To wake a bench spectrophotometer the user presses a round key in its sloping deck, with up to 3 N, onto a small switch below. In mm up from the middle of the switch's 3.5 wide button, which moves 0.25, the deck's surface lies at 11.1 and slopes by 13.7°, and an 11 mm bore, which widens upward by 0.5° a side, leads through it from a sleeve that ends at 3.9. Two bosses of 6 mm diameter stand 13 to the left and right of the axis, the switch's housing ends 1.5 below the button's top, the deck is wiped with water or 70% ethanol, and 3,000 keys are needed a year.

The key must pass a short stroke to the button, stay in its bore and keep its slanted top in line with the deck. ABS, injection moulded, does this in one piece.

The stem is 10.7 mm across and tapers by 0.5° a side. It has 0.2 to 0.3 mm of clearance all round in the bore, so it does not bind. Its top is cut at the deck's 13.7° and stands 0.8 mm proud, where a finger finds it.

A flange of 23 x 17.5 mm lies 0.6 mm below the sleeve, so the key cannot come out upward. Notches in its ends fit round the two bosses and stop it from turning; a turned key would stand out on one side. Toward the deck's higher side the flange reaches 11 mm from the axis. The bosses begin at 10 mm, so the key cannot go in a quarter turn round, as it could if the flange reached only 6.5 mm to both sides.

The notches alone would also let the key in half a turn round, with its top 3.4 mm proud at the deck's lower side. So a 2 mm peg stands on the flange at the higher side and ends 9.5 mm above the button. There it is 1 mm clear of the deck, which is 2.5 mm thick. Half a turn round it meets the deck and holds the key about 3.5 mm too low, so the switch's board does not come down on its bosses and the fitter sees the mistake.

The stem is hollow from below, with walls of about 1.4 mm and a top of 1.5 mm, so its sides do not sink. A 2.4 mm post in the middle presses the button. If it were solid, it would be 2.6 mm thick where it meets the 1.5 mm top, and a sink mark would show in the middle of the key. So the post is a cross of two ribs, 2.4 mm wide, 0.9 mm thick at the top and 0.7 mm at the button; 3 N on its end of 2.8 mm² is about 1.1 MPa.

The model, in FreeCAD:

```python
"""Key. Its origin lies on the switch's button."""

import FreeCAD as App
import Part
from FreeCAD import Vector
from math import asin, degrees, radians, sqrt, tan

ARC_R, APEX_Y, APEX_Z = 1230, 150, 204  # the arc that the deck follows, seen from the side; levels are measured from it
ARC_CENTRE = (0, APEX_Y, APEX_Z - ARC_R)
BEZEL = 0.8
KEY_AT, KEY_D, KEY_BOARD_Z = (21, -142), 11, 152
PCB = 1.6


def arc_z(y, level=0):
    return ARC_CENTRE[2] + sqrt((ARC_R + level) ** 2 - (y - APEX_Y) ** 2)


def on_arc(x, y, level):
    tilt = degrees(asin((APEX_Y - y) / ARC_R))
    return App.Placement(Vector(x, y, arc_z(y, level)), App.Rotation(Vector(1, 0, 0), tilt))


def pins(points, d, z0, z1, draft=0):
    """Round bosses or holes, d across at z0; they narrow toward z1."""
    h, bases = z1 - z0, [Vector(x, y, z0) for x, y in points]
    if draft:
        return [Part.makeCone(d / 2, d / 2 - h * tan(radians(draft)), h, p) for p in bases]
    return [Part.makeCylinder(d / 2, h, p) for p in bases]


def pin(d, z0, z1, draft=0, at=(0, 0)):
    return pins([at], d, z0, z1, draft)[0]


KEY_TOP = App.Placement(Vector(0, -KEY_AT[1], -KEY_BOARD_Z - PCB - 5), App.Rotation()) * on_arc(0, KEY_AT[1], BEZEL + 0.8)
top = KEY_TOP.toMatrix()

flange = Part.makeBox(23, 17.5, 1.3, Vector(-11.5, -6.5, 2))  # it reaches 11 to one side, so it meets a boss if the key is a quarter turn round
flange = flange.makeFillet(2, [e for e in flange.Edges if e.BoundBox.ZLength > 1])

part = pin(KEY_D - 0.3, 2, 16, 0.5).fuse(flange).removeSplitter()
part = part.fuse(pin(2, 3, 9.5, 0.5, (0, 9.5)))  # this peg meets the deck if the key is half a turn round
part = part.cut(pins([(-13, 0), (13, 0)], 6.7, 0, 5))  # the board's bosses keep it from turning
part = part.cut(pin(30, 0, 10).transformed(top))
part = part.cut(pin(KEY_D - 3, 2, 16, 0.5).cut(pin(30, -1.5, 10).transformed(top)))
# The post is a cross of two ribs, since a solid one would leave a sink mark in the top
end, root = 0.35, 0.35 + 16 * tan(radians(0.5))  # half a rib's thickness at z = 0 and 16
rib = Part.Face(Part.makePolygon([Vector(x, -2, z) for x, z in ((-end, 0), (end, 0), (root, 16), (-root, 16), (-end, 0))])).extrude(Vector(0, 4, 0))
cross = rib.fuse(rib.transformed(App.Placement(Vector(), App.Rotation(Vector(0, 0, 1), 90)).toMatrix()))
part = part.fuse(pin(2.4, 0, 16, -0.5).common(cross).cut(pin(30, -1, 10).transformed(top)))

result = part.removeSplitter()
Part.show(result)
```
